The back of a robot joint needs closing against dust, splashes and knocks, by a part that also carries the sensor board on the joint's axis. From the shell's rear face, which has eight M1.6 threads on a 48.8 mm circle, every 45° from 22.5°, a 45 mm stator stands out 1.8 mm, with a key at 0° reaching a radius of 23 mm; a dowel at 45° stands out 1.3 mm at 23.6 mm, and windings within 41.6 mm reach 3 mm. The rotor's end, 9 mm across with the sensor's magnet in it, turns on the axis and reaches 7.1 mm. The shell's face is open at two plug slots, 9.5 mm wide, at 0° and 90°, reaching 24.75 mm from the axis, and at a 2.1 mm keyway round the dowel, reaching 24.65 mm; the plug on the board's nose goes down the slot at 90°. The board lies from 7.8 to 8.6 mm, 17.4 mm wide, with an 11.8 mm nose reaching 24.8 mm from the axis at 90°; it has up to 3 mm of parts behind it, two M1.6 screws 13 mm out and 13.4 mm apart, and a 10 × 4.5 mm socket 18.2 mm out, open behind. Stay within 53 mm across; 1,500 a year.

Only the board needs the full depth, so the cover is low over the windings and rises to a pod just where the board is. That shape isn't round, and 1,500 a year don't pay for a casting tool. It is milled from 6061: the outside level by level, then turned over and hollowed, and anodised black.

A 45.04 mm seat centres it on the stator, which puts the sensor on the axis. The roof is 0.7 mm thick over the windings and clears them by 0.3 mm. The pod's side walls are 1.2 mm and its roof 0.8 mm over the board's parts.

Eight lugs take the screws, and their heads are sunk to leave 0.8 mm beneath. Between the lugs near the key, dowel and nose, a plate fills in to close the shell's openings. The joint with the shell is metal on metal, without a gasket, so it takes flange sealant to keep out dust and splashes. The board seats on a ledge at 8.6 mm, with two blind M1.6 threads, so neither hole reaches the outside. The socket's window has 0.1 mm of play all round for potting.

The model, in FreeCAD:

```python
"""Rear cover. Centres on the stator, seats on the shell and carries the encoder board in its pod.

Z is the joint's axis and points to the rear. z = 0 is the joint's mounting face, so the shell's rear face is at z = 26.1.
"""

import math
import FreeCAD as App
import Part
from FreeCAD import Vector

SLIP = 0.04
EDGE = 0.2
MOUTH = 0.15  # chamfer of tapped and reamed holes
SCREW_D, SCREW_PITCH, SCREW_CLEAR = 1.6, 0.35, 1.8
SHELL_BACK = 26.1
BOARD_T = 0.8
STATOR_Z = 22.4
STACK = 5.5
STATOR_BACK = STATOR_Z + STACK
DOWEL_R = 23.6
DOWEL_ANGLE = 45
KEYWAY_W = 2.1
MOTOR_ANGLE = 0
LINK_ANGLE = 90
PLUG_X = 23.6
PLUG_W = 2.1
PLUG_PLAY = 0.1
SLOT_START, SLOT_END, SLOT_W, SLOT_CORNER = 19, PLUG_X + PLUG_W / 2 + PLUG_PLAY, 9.5, 0.75
STATOR_D = 45
HUB_BACK = 29.9
MAGNET_T = 2
MAGNET_GAP = 0.7
HOLDER_FLOOR = 1.3
MAGNET_Z = HUB_BACK + HOLDER_FLOOR
HOLDER_BACK = MAGNET_Z + MAGNET_T
ENCODER_Z = HOLDER_BACK + MAGNET_GAP
ENCODER_TOP = ENCODER_Z + BOARD_T
ENCODER_SCREW_X = 13
ENCODER_SCREW_SPAN = 13.4
ENCODER_THREAD_DEPTH, ENCODER_HOLE_DEPTH = 2.75, 3.3
LUGS, LUG_ANGLE, LUG_W, LUG_D, LUG_TOP = 8, 22.5, 4, 52.6, 27.4
COVER_SCREW_R = 24.4
PAN_HEAD_H = 0.5
PAN_SEAT_D = 3
COVER_SCREW_SEAT = LUG_TOP - PAN_HEAD_H
COVER_SHOULDER = STATOR_BACK + 0.1
COVER_D, COVER_STEP, COVER_CROWN_D, COVER_BACK = 46.8, 28.7, 43.4, 30.1
COVER_ROOM_D, COVER_ROOM = 41.8, 29.4
COVER_FILLET, POD_WALL = 1.6, 1.2
POD_START, POD_END, POD_W, POD_CORNER = -5.5, 17.3, 17.6, 3.8  # inside
NOSE_END, NOSE_W, NOSE_CORNER = 24.9, 12, 2.1  # inside
PARTS_START, PARTS_W, PARTS_ROOM, POD_BACK = -3.5, 10.8, ENCODER_TOP + 3.1, 38.6
SOCKET_X = 18.2
SOCKET_L = 10
SOCKET_W = 4.5
SOCKET_R = 0.8
COVER_SEAT_D = STATOR_D + SLIP
COVER_HOLLOW = [(COVER_SEAT_D + 2 * EDGE, SHELL_BACK), (COVER_SEAT_D, SHELL_BACK + EDGE), (COVER_SEAT_D, COVER_SHOULDER), (COVER_ROOM_D, COVER_SHOULDER), (COVER_ROOM_D, COVER_ROOM)]
ORIGIN, Z_AXIS = Vector(0, 0, 0), Vector(0, 0, 1)


def polar(r, angle):
    return r * math.cos(math.radians(angle)), r * math.sin(math.radians(angle))


def spaced(count, start=0):
    return [start + 360 * k / count for k in range(count)]


def upright(shape):
    """The edges that run along Z."""
    return [e for e in shape.Edges if e.BoundBox.ZLength > 0.01]


def revolved(points):
    """The solid that a closed outline of points (radius, z) gives about Z."""
    corners = [Vector(r, 0, z) for r, z in points]
    face = Part.Face(Part.makePolygon(corners + corners[:1]))
    return face.revolve(ORIGIN, Z_AXIS, 360)


def turned(outside):
    """The solid that an outside outline (diameter, z) gives about Z."""
    return revolved([(0, outside[0][1])] + [(d / 2, z) for d, z in outside] + [(0, outside[-1][1])])


def blind_hole(d, thread_depth, drill_d, drill_depth, point=140):
    """A tapped or reamed hole with its chamfer and its drilled end, from z = 0 up."""
    tip = drill_depth + drill_d / 2 / math.tan(math.radians(point / 2))
    return revolved([(0, 0), (d / 2 + MOUTH, 0), (d / 2, MOUTH), (d / 2, thread_depth), (drill_d / 2, thread_depth), (drill_d / 2, drill_depth), (0, tip)])


def spoke(start, end, width, corner, angle, front, back):
    """A block with rounded corners along the radius at an angle."""
    block = Part.makeBox(end - start, width, back - front, Vector(start, -width / 2, front))
    return block.makeFillet(corner, upright(block)).rotated(ORIGIN, Z_AXIS, angle)


def plug_slot(angle, front, back):
    return spoke(SLOT_START, SLOT_END, SLOT_W, SLOT_CORNER, angle, front, back)


def keyway(front, back):
    return spoke(SLOT_START, DOWEL_R + KEYWAY_W / 2, KEYWAY_W, SLOT_CORNER, DOWEL_ANGLE, front, back)


def pod(front, back, grow=0, angle=LINK_ANGLE):
    """The encoder board's room in the cover, from the axis out to the plug on the board's nose, grown by so much."""
    board = spoke(POD_START - grow, POD_END + grow, POD_W + 2 * grow, POD_CORNER + grow, angle, front, back)
    nose = spoke(0, NOSE_END + grow, NOSE_W + 2 * grow, NOSE_CORNER + grow, angle, front, back)
    room = board.fuse(nose).removeSplitter()
    x, y = polar(POD_END, angle)
    inner = sorted(upright(room), key=lambda e: math.hypot(e.CenterOfMass.x - x, e.CenterOfMass.y - y))[:2]
    return room.makeFillet(COVER_FILLET, inner)


def arm_side(d, width, angle, side):
    """Start, middle and end of the fillet between disc and arm, and the arm's corner at the rim."""
    r, half = d / 2, width / 2
    reach = r + COVER_FILLET
    centre = Vector(math.sqrt(reach ** 2 - (half + COVER_FILLET) ** 2), half + COVER_FILLET, 0)
    middle = centre - (centre * (1 / reach) + Vector(0, 1, 0)).normalize() * COVER_FILLET
    points = [centre * (r / reach), middle, Vector(centre.x, half, 0), Vector(math.sqrt((LUG_D / 2) ** 2 - half ** 2), half, 0)]
    turn = App.Rotation(Z_AXIS, angle)
    return [turn.multVec(Vector(p.x, side * p.y, 0)) for p in points]


def cover_level(d, arms, front, back):
    """A disc with arms (first angle, last angle, width), which go counterclockwise."""
    curves = []
    for (first, last, width), (following, _, next_width) in zip(arms, arms[1:] + arms[:1]):
        a, b, c, e = arm_side(d, width, first, -1)
        p, q, s, t = arm_side(d, width, last, 1)
        gap = (following - last) % 360 or 360
        curves += [
            Part.Arc(a, b, c),
            Part.LineSegment(c, e),
            Part.Arc(e, Vector(*polar(LUG_D / 2, (first + last) / 2), 0), t),
            Part.LineSegment(t, s),
            Part.Arc(s, q, p),
            Part.Arc(p, Vector(*polar(d / 2, last + gap / 2), 0), arm_side(d, next_width, following, -1)[0]),
        ]
    face = Part.Face(Part.Wire([curve.toShape() for curve in curves]))
    face.translate(Vector(0, 0, front))
    return face.extrude(Vector(0, 0, back - front))


def cover_levels():
    """The levels of the cover's outside: lugs, drum, crown and pod."""
    # The plate fills in between the lugs that have slots and keyway under them.
    plate_start, plate_end = MOTOR_ANGLE - LUG_ANGLE, LINK_ANGLE + LUG_ANGLE
    lugs = [(plate_start, plate_end, LUG_W)]
    lugs += [(a, a, LUG_W) for a in spaced(LUGS, LUG_ANGLE) if plate_end + 1 < a < plate_start + 359]
    nose = (LINK_ANGLE, LINK_ANGLE, NOSE_W + 2 * POD_WALL)
    bosses = [(MOTOR_ANGLE, MOTOR_ANGLE, SLOT_W + 2 * POD_WALL), (DOWEL_ANGLE, DOWEL_ANGLE, KEYWAY_W + 2 * POD_WALL), nose]
    rim = Part.makeCylinder(LUG_D / 2, POD_BACK - SHELL_BACK, Vector(0, 0, SHELL_BACK))
    return [cover_level(COVER_D, lugs, SHELL_BACK, LUG_TOP),
            cover_level(COVER_D, bosses, LUG_TOP, COVER_STEP),
            cover_level(COVER_CROWN_D, [nose], COVER_STEP, COVER_BACK),
            pod(COVER_BACK, POD_BACK, POD_WALL).common(rim)]


def parts_room(front, back):
    return spoke(PARTS_START, NOSE_END, PARTS_W, NOSE_CORNER, LINK_ANGLE, front, back)


def socket_window(front, back):
    half = SOCKET_W / 2 + PLUG_PLAY
    return spoke(SOCKET_X - half, SOCKET_X + half, SOCKET_L + 2 * PLUG_PLAY, SOCKET_R, LINK_ANGLE, front, back)


levels = cover_levels()
part = levels[0].multiFuse(levels[1:]).removeSplitter()
part = part.cut(turned(COVER_HOLLOW))
for room in (plug_slot(MOTOR_ANGLE, SHELL_BACK, COVER_SHOULDER), keyway(SHELL_BACK, COVER_SHOULDER), pod(SHELL_BACK, ENCODER_TOP),
             parts_room(SHELL_BACK, PARTS_ROOM), socket_window(SHELL_BACK, POD_BACK)):
    part = part.cut(room).removeSplitter()

encoder_hole = blind_hole(SCREW_D, ENCODER_THREAD_DEPTH, SCREW_D - SCREW_PITCH, ENCODER_HOLE_DEPTH)
for side in (-1, 1):
    place = Vector(ENCODER_SCREW_X, side * ENCODER_SCREW_SPAN / 2, ENCODER_TOP)
    part = part.cut(encoder_hole.translated(place).rotated(ORIGIN, Z_AXIS, LINK_ANGLE))

for angle in spaced(LUGS, LUG_ANGLE):
    x, y = polar(COVER_SCREW_R, angle)
    part = part.cut(Part.makeCylinder(SCREW_CLEAR / 2, COVER_BACK - SHELL_BACK, Vector(x, y, SHELL_BACK)))
    part = part.cut(Part.makeCylinder(PAN_SEAT_D / 2, COVER_BACK - COVER_SCREW_SEAT, Vector(x, y, COVER_SCREW_SEAT)))

result = part.removeSplitter()
Part.show(result)
```
